- Bearing and seal housing where the hand-turned shaft of a tap switch passes through the steel cover of an oil-filled transformer.
- Heights are from the cover's top, on the shaft's axis. The cover is 5 mm thick, with a 20.3 mm hole.
- Shaft: 11.94 mm across, turned with about 1 N m. It has O-rings at -6 and +1 mm, and a collar 17 mm across between 5.7 and 7.7 mm that must carry it.
- An index ring rests on the part at 8 mm and takes the shaft's torque. Two M4 screws, 12.5 mm to each side of the axis, hold it and reach down to 1 mm. Its skirt leaves 46 mm across.
- Under the cover, a pinion begins at -13 mm, and a steel rib passes 16.5 mm from the axis.
- Oil up to 102 °C, -0.20 to 0.17 bar; rain above. No leak is allowed, along the screws either.
- 1,000 a year.

Both O-rings need a smooth, round bore that never rusts, and paint cannot protect it. So the boss is turned from stainless steel and welded to the cover. The 12 mm bore is reamed only after welding, which would pull it out of round.

- **Spigot 20 mm across, down to -12 mm.** It holds the lower O-ring and stops 1 mm above the pinion. It leaves 6.5 mm to the rib for a seal weld under the cover. A weld there keeps oil from creeping under the flange to the screw holes.
- **Flange 40 mm across, 8 mm high.** It carries the index ring and gives its M4 screws 7 mm of thread. It stays well inside the ring's skirt.
- **Recess 17.5 mm across, 2.3 mm deep.** The shaft's collar rests on its floor, with 0.3 mm of play under the index ring. So the shaft can neither drop nor be pushed out by the oil.
- **Chamfer of 0.8 mm at the bore's mouth.** It leads the O-rings in without cutting them.

The model, in CadQuery:

```python
"""Switch boss. Seal-welded round its spigot under the cover, so that the screw holes stay dry."""

import cadquery as cq

SIDES = (-1, 1)
MOUTH = 0.5  # chamfer round the flange's top and the spigot's lower end
SHAFT_D = 12
BOSS_D = 40
BOSS_H = 8
BOSS_SPIGOT_D = 20
BOSS_UNDER = 12
COLLAR_D = 17
COLLAR_T = 2
INDEX_SCREW_R = 12.5

recess_z = BOSS_H - COLLAR_T - 0.3

piece = (
    cq.Workplane("XY")
    .circle(BOSS_D / 2)
    .extrude(BOSS_H)
    .faces("<Z")
    .workplane()
    .circle(BOSS_SPIGOT_D / 2)
    .extrude(BOSS_UNDER)
    .edges(">Z or <Z")
    .chamfer(MOUTH)
    .faces(">Z")
    .workplane()
    .cboreHole(SHAFT_D, COLLAR_D + 0.5, BOSS_H - recess_z)
)

# the rim of the shaft bore, in the floor of the recess
piece = (
    piece.edges("%CIRCLE")
    .filter(lambda e: abs(e.radius() - SHAFT_D / 2) < 1e-3 and abs(e.Center().z - recess_z) < 1e-3)
    .chamfer(0.8)
)

result = (
    piece.faces(">Z")
    .workplane(origin=(0, 0, BOSS_H))
    .pushPoints([(s * INDEX_SCREW_R, 0) for s in SIDES])
    .hole(4)
)
```
